This part closes the top of a camera yoke and carries the bearings on which the yoke turns endlessly under a fixed shaft; 12 are needed a year, for use in rain. Heights are from the yoke's top face, which is 76 mm square with R20 corners but has two sides that lean in by 1.5 degrees from the middle, to 74 mm at front and rear, has a 68 mm bore that also holds the motor's stator, and four M4 threads at 27.5 x 27.5 mm: two angular contact bearings, 25 x 37 x 7 mm, sit at -7 to 0 and 6 to 13 mm, a 28 x 37 x 4 mm lip seal above them, and the shaft's 56 mm flange starts at 19 mm. A rope frame with a 136 mm opening, its underside 20 mm below a gimbal centre 89 mm up and 4 mm lower at the straps under its corners, leans 35 degrees about both axes and must never be touched; the 9.3 kg head, centred 0.25 m below, may lean 35 degrees too.

At full lean the head pulls sideways with 52 N, 0.25 m down. That is 13 Nm, or about 1,000 N on each bearing over their 13 mm spacing, so both need firm seats in one stiff piece. I mill it from 6061.

A 6 mm web of 34 mm bore stands between the two outer rings, and each seat is bored 0.02 mm under size for a press fit. The upper bore runs on to take the seal. A spigot 7 mm deep enters the yoke's 68 mm bore, which centres the bearings on the stator. Bare metal wouldn't keep rain out of this joint, whose land is only 2 mm wide between the screw holes and the bore, so I have the whole face thinly coated with neutral-cure silicone flange sealant before the cap is screwed down. The coat is cleaned off and renewed whenever the cap has been lifted.

At 18 mm high the cap stays 1 mm under the shaft's flange. The leaning frame's inner corners come closest to the cap's own corners, so these are cut to a 30 degree cone and pass by 1.7 mm under the frame's straps, with both axes at 35 degrees. The M4 heads are sunk 13 mm for the same reason, down to 5 mm above the joint.

One degree more on both axes uses up the 1.7 mm. As drawn, the gimbal's rubber stops are first met at 35 degrees and can give by up to 2 mm, which at their arms of 36 and 45 mm is about 3 degrees, so a hard swing can bring the straps onto the corners. The stops must be met 3 degrees sooner, so that the lean ends at 35 degrees with the rubber squeezed.

The part in FreeCAD (millimetres):

```python
"""Pan cap. Z = 0 lies on the yoke, and is sealed to it with neutral-cure silicone."""

import math
import FreeCAD as App
import Part
from FreeCAD import Vector


def corners(x, y, about=(0, 0)):
    return [(about[0] + i * x, about[1] + j * y) for i, j in ((1, 1), (-1, 1), (-1, -1), (1, -1))]


CLEAR = {2: 2.4, 2.5: 2.9, 3: 3.4, 4: 4.5, 5: 5.5}
LEAD_IN = 0.5
SLIP = 0.04  # off a spigot or pin that slides in or is bonded
PRESS = 0.02  # off the seat of a bearing or dowel that is pressed in, N7
DRAFT = 1.5
B6805 = (25, 37, 7, 28.8)
PAN_W = 76
PAN_CORNER = 20
PAN_SEAM = 287
PAN_TOP = 305
PAN_SCREWS = corners(27.5, 27.5)
PAN_SPIGOT = 7
PAN_COUNTERBORE = 13
PAN_CROWN, PAN_TAPER, PAN_RIM = 75, 30, 1.5  # the cap's corners are tapered, and pass the rope frame's straps by 1.7 with both gimbal axes at 35 degrees
PAN_BEARINGS = (280, 293)
PAN_STATOR_D = 68


def drill(z, spots, d, depth):
    """Holes from a face downward, or upward for a negative depth."""
    return [Part.makeCylinder(d / 2, abs(depth), Vector(x, y, z - max(depth, 0))) for x, y in spots]


def sink(z, spots, d, mouth, way=1):
    """Cones of 90 degrees at the mouths of holes: countersinks and lead-ins."""
    wide, narrow = mouth / 2, d / 2 - 0.1
    depth = wide - narrow
    if way > 0:
        return [Part.makeCone(narrow, wide, depth, Vector(x, y, z - depth)) for x, y in spots]
    return [Part.makeCone(wide, narrow, depth, Vector(x, y, z)) for x, y in spots]


def half_section(profile):
    points = [Vector(x, 0, z) for x, z in profile]
    return Part.Face(Part.makePolygon(points + points[:1]))


MIDDLE = [(0, 0)]


def drafted_block(width, depth, corner, height):
    """A rounded block whose sides lean in from Y = 0, to match the cast yoke."""
    narrow = width / 2 - depth / 2 * math.tan(math.radians(DRAFT))
    points = [
        Vector(width / 2, 0, 0),
        Vector(narrow, depth / 2, 0),
        Vector(-narrow, depth / 2, 0),
        Vector(-width / 2, 0, 0),
        Vector(-narrow, -depth / 2, 0),
        Vector(narrow, -depth / 2, 0),
    ]
    block = Part.Face(Part.makePolygon(points + points[:1])).extrude(Vector(0, 0, height))
    uprights = [e for e in block.Edges if e.BoundBox.ZLength > 1 and abs(e.CenterOfMass.y) > 1]
    return block.makeFillet(corner, uprights)


height, (lower, upper) = PAN_TOP - PAN_SEAM, (z - PAN_SEAM for z in PAN_BEARINGS)
part = drafted_block(PAN_W, PAN_W, PAN_CORNER, height)
crown, rim = PAN_CROWN / 2, height - PAN_RIM
section = half_section([(0, 0), (crown + rim * math.tan(math.radians(PAN_TAPER)), 0), (crown, rim), (crown - PAN_RIM, height), (0, height)])
part = part.common(section.revolve(Vector(0, 0, 0), Vector(0, 0, 1), 360))

spigot = Part.makeCylinder((PAN_STATOR_D - SLIP) / 2, PAN_SPIGOT, Vector(0, 0, -PAN_SPIGOT))
spigot = spigot.makeChamfer(LEAD_IN, [e for e in spigot.Edges if abs(e.CenterOfMass.z + PAN_SPIGOT) < 0.01])
part = part.fuse(spigot).removeSplitter()

for cutters in (
    drill(height, MIDDLE, B6805[1] - 3, height + PAN_SPIGOT),
    drill(height, MIDDLE, B6805[1] - PRESS, height - upper),
    drill(lower, MIDDLE, B6805[1] - PRESS, -B6805[2]),
    sink(height, MIDDLE, B6805[1], B6805[1] + 2 * LEAD_IN),
    sink(lower, MIDDLE, B6805[1], B6805[1] + 2 * LEAD_IN, -1),
    drill(height, PAN_SCREWS, CLEAR[4], height),
    drill(height, PAN_SCREWS, 8, PAN_COUNTERBORE),
):
    part = part.cut(cutters)

result = part.removeSplitter()
Part.show(result)
```
